Design the stop for a safety lever on a lift carriage. The lever swings on the back of a 12.7 mm aluminium plate. Take its pivot axis, at the plate's rear face, as datum.

The chain pulls the lever up at 35 mm from the pivot, with 2,250 N at the drive's peak. The stop takes that pull. The lever's top edge is then level, 12 mm above the axis; it runs from 54 to 120 mm out and lies 0.5 to 13.2 mm behind the plate.

When the chain goes slack, a spring must throw the lever down by 10 degrees. The spring is 12 mm in diameter and 28 mm long when compressed, and bears on the lever at 81 mm. A flush M12 x 1 inductive sensor with 4 mm range must notice the lever leaving; it reaches 32 mm beyond its lock nut, which is 17 mm across flats, and its tip works best clear of surrounding metal.

Forty a year, indoors.

One block can be stop, spring seat and sensor holder, which keeps all three in line with the lever. I mill it from 19.05 mm aluminium 6061 plate, 66 mm long and 34 mm high.

The flat underside meets the lever from 59 to 96 mm out. If the near end takes everything, the force is 2,250 x 35 / 59 = 1,335 N. Over the 200 mm² beside the spring pocket that is about 7 MPa.

The spring sits in a 12.5 mm pocket, 27.9 mm deep, so it is fully housed while the lever is up. Two M6 screws, at 67 and 95 mm, straddle the pocket and clamp the block to the plate.

The sensor is threaded in at 112 mm, with its nut on top and its tip 2 mm above the lever. Tighten the nut before the block goes on the plate, and leave a flat facing the plate: the corners reach 9.8 mm from the sensor's axis, and the plate is 9.5 mm away. Beyond 96 mm the underside slopes up, which leaves the tip over 4 mm clear of the block. The plate stays 3.5 mm beside the tip, so the sensor must be the flush type. A 10 degree swing drops the lever there by almost 20 mm, far out of range.

The model, in build123d:

```python
"""Catch abutment. Takes the chain's pull from the catch lever; holds its spring and the slack-chain sensor, whose tip stands free of the metal.
x runs out from the pivot; y = 0 is the underside, 12 mm above the pivot axis; z = 0 is the plate's rear face, and the block lies behind it, toward -z."""

from build123d import *

X, Y, Z = Vector(1, 0, 0), Vector(0, 1, 0), Vector(0, 0, 1)
ORIGIN = (0, 0, 0)
CUT = Mode.SUBTRACT
UPRIGHT = (Align.CENTER, Align.CENTER, Align.MIN)
HEAVY = 19.05
CLEAR = {3: 3.4, 4: 4.5, 5: 5.5, 6: 6.6, 8: 9, 10: 11}
SENSOR_D = 12
ABUTMENT_X, ABUTMENT_H, ABUTMENT_SCREWS, CATCH_SPRING_X, SLACK_EYE_X = (59, 125), 34, (67, 95), 81, 112
ABUTMENT_RELIEF = (96, 22)
CATCH_SPRING = dict(wire=1.2, outer=12, active_coils=15, free_length=70, fitted_length=28)
SPRING_POCKET = 12.5
CATCH_SPRING_Y = 8


def facing(way, point=ORIGIN, x_dir=None):
    """A place at point with its z along way."""
    return Plane(origin=point, x_dir=x_dir or (Y if abs(way.X) > 0.9 else X), z_dir=way).location


def boss(d, way, length, *points, mode=Mode.ADD):
    with Locations(*[facing(way, p) for p in points]):
        Cylinder(d / 2, length, align=UPRIGHT, mode=mode)


def hole(d, way, depth, *points):
    boss(d, way, depth, *points, mode=CUT)


def drilled(d, way, depth, *points):
    """Blind hole that ends in the drill's point."""
    hole(d, way, depth, *points)
    with Locations(*[facing(way, Vector(p) + way * depth) for p in points]):
        Cone(d / 2, 0, 0.3 * d, align=UPRIGHT, mode=CUT)


def anticlockwise(points):
    area = sum(a[0] * b[1] - a[1] * b[0] for a, b in zip(points, points[1:] + points[:1]))
    return points if area > 0 else points[::-1]


def outline(points, r=0, plane=Plane.XY):
    with BuildSketch(plane) as section:
        Polygon(*anticlockwise(points), align=None)
        if r:
            fillet(section.vertices(), r)
    return section.sketch


(near, far), (heel, rise) = ABUTMENT_X, ABUTMENT_RELIEF
with BuildPart() as part:
    extrude(outline([(near, 0), (heel, 0), (far, rise), (far, ABUTMENT_H), (near, ABUTMENT_H)], 1), -HEAVY)
    hole(CLEAR[6], -Z, HEAVY, *[(x, ABUTMENT_H / 2, 0) for x in ABUTMENT_SCREWS])
    drilled(SPRING_POCKET, Y, CATCH_SPRING["fitted_length"] - 0.1, (CATCH_SPRING_X, 0, -CATCH_SPRING_Y))
    hole(SENSOR_D, Y, ABUTMENT_H, (SLACK_EYE_X, 0, -HEAVY / 2))

result = part.part
```
